Torque of up to 15 N m must pass from a gearbox to a track sprocket, while the track pulls sideways with 880 N. Measured outward from the gearbox shaft's shoulder, that 14 mm shaft is 30 mm long, with a 5 x 5 x 25 key and an M5 end thread; a 25 x 37 x 7 mm bearing sits at 60 to 67 mm, a seal for a 28 mm shaft at 69.5 to 75.5 mm, and their housing, bored 35 mm, ends at 76 mm. The sprocket's web lies at 85 mm, with a 50 mm recess facing the gearbox and three M4 screws on a 40 mm circle, and the track's middle is at 67 mm. Six hundred are needed a year, for use in mud and dust.

The bearing sits within 4 mm of the track's middle, so it takes the pull and the shaft mainly carries torque. I turn it from C45, zinc plated except in the 14 mm bore, on the bearing's seat and on the seal's track. A zinc layer of 0.008 mm would narrow the bore by 0.016 mm, so that it could jam on the gearbox shaft. Zinc would also upset the seat's 0.01 mm press, and in mud and dust it would soon wear off under the seal's lip. The track is induction hardened to at least 55 HRC and ground, without spiral marks, to Ra 0.2 to 0.8.

A 14 mm bore, 31 mm deep, fits over the gearbox shaft. It is 1 mm deeper than that shaft is long, so an end screw and washer clamp the part against the shoulder. Beyond it the bore opens to 19.5 mm, which admits the washer and lets the keyway broach run out. The keyway's corners lie √(9.3² + 2.5²) = 9.63 mm from the axis, 0.12 mm inside that bore; a 19 mm bore would leave them 0.13 mm outside it. The key presses with 2,143 / (2 x 20) = 54 MPa.

Outside, a 24 mm stem passes freely through the bearing to its 25 mm seat. A 28 mm step is both the bearing's shoulder and the seal's track. The flange, 49.95 mm across and 7 mm thick, centres the sprocket and is tapped for its three screws. The hollow stem sees only 10 MPa in torsion.

The part in build123d (millimetres):

```python
"""Drive shaft. z points outward from the hull's middle; the gearbox shaft's shoulder lies at z = 120."""

import math
from build123d import *

SHEET = 1.5  # thickness of the hull's wall
LEAD, SMALL_LEAD = 0.5, 0.3  # lead-in chamfers
SLIP = 0.05
SEAT_PRESS = 0.01
HULL_Y = 126
TUB_Y = HULL_Y - SHEET
TUB_IN = TUB_Y - SHEET
TRACK_Y = 187
TRACK_W = 80
RECESS_DEPTH = 16
WEB = 6
SPROCKET_PCD = 40
DRIVE_BEARING = (25, 37, 7)
MOTOR_PLATE_T = 8
OUTPUT_D = 14
OUTPUT_L = 35
KEY = 5
KEYWAY_TOP = 9.3
GEARBOX_Y = TUB_IN - MOTOR_PLATE_T
BEARING_Y = 180
SEAL = (28, 37, 6)
OUTPUT_SHOULDER, SHAFT_STEM, SHAFT_FLANGE_D, SHAFT_FLANGE, SHAFT_HOLLOW = 5, 24, 50, 7, 19.5  # the keyway broach runs out into the hollow
SHAFT_Y, KEY_END, WEB_Y = GEARBOX_Y + OUTPUT_SHOULDER, GEARBOX_Y + OUTPUT_L + 1, TRACK_Y + TRACK_W / 2 - RECESS_DEPTH - WEB
UP = (Align.CENTER, Align.CENTER, Align.MIN)


def polar(r, angle):
    return r * math.cos(math.radians(angle)), r * math.sin(math.radians(angle))


def ring_of(pcd, count, start=0):
    return [polar(pcd / 2, start + k * 360 / count) for k in range(count)]


def shape(points):
    """A closed outline, face up whichever way round its points run."""
    area = sum(a[0] * b[1] - a[1] * b[0] for a, b in zip(points, points[1:] + points[:1]))
    return Polygon(*(points if area > 0 else points[::-1]), align=None)


def plate(points):
    with BuildSketch() as outline:
        shape(points)
    return outline.sketch


def turned(*steps):
    """Revolves a stack of (diameter, from z, to z)."""
    points = [(d / 2, z) for d, *ends in steps for z in ends]
    revolve(Plane.XZ * plate([(0, points[0][1]), *points, (0, points[-1][1])]), Axis.Z)


def bore(d, z0, z1):
    with Locations((0, 0, min(z0, z1))):
        Cylinder(d / 2, abs(z1 - z0), align=UP, mode=Mode.SUBTRACT)


def rims(part, *places):
    """The circular edges about z at (diameter, z)."""
    return [e for e in part.edges().filter_by(GeomType.CIRCLE) for d, z in places
            if abs(e.radius - d / 2) < 0.004 and (e.arc_center - Vector(0, 0, z)).length < 0.004]


def pierce(d, places, reach=2 * SHEET):
    with Locations(*places):
        Cylinder(d / 2, 2 * reach, mode=Mode.SUBTRACT)


SPROCKET_SCREWS = ring_of(SPROCKET_PCD, 3, 90)

# z is the distance from the hull's middle. It lengthens the gearbox's shaft: the end screw clamps it to that shaft's shoulder, with 1 to spare under the washer.
# The gearbox alone locates it; one floating bearing, under the middle of the track, takes the track's pull
seat, shoulder, flange, pilot = DRIVE_BEARING[0] + SEAT_PRESS, BEARING_Y + DRIVE_BEARING[2], WEB_Y - SHAFT_FLANGE, SHAFT_FLANGE_D - SLIP
with BuildPart() as shaft:
    turned((SHAFT_STEM, SHAFT_Y, BEARING_Y - 1), (seat, BEARING_Y - 1, shoulder), (SEAL[0], shoulder, flange), (pilot, flange, WEB_Y))  # 6805 seat
    bore(OUTPUT_D, SHAFT_Y, KEY_END)
    bore(SHAFT_HOLLOW, KEY_END, WEB_Y)
    chamfer(rims(shaft, (SHAFT_STEM, SHAFT_Y), (pilot, WEB_Y), (SEAL[0], shoulder)), LEAD)
    chamfer(rims(shaft, (OUTPUT_D, SHAFT_Y), (seat, BEARING_Y - 1)), SMALL_LEAD)
    with Locations((KEYWAY_TOP / 2, 0, SHAFT_Y)):
        Box(KEYWAY_TOP, KEY, KEY_END - SHAFT_Y, align=UP, mode=Mode.SUBTRACT)
    pierce(4, [(x, y, WEB_Y) for x, y in SPROCKET_SCREWS], SHAFT_FLANGE)

result = shaft.part
```
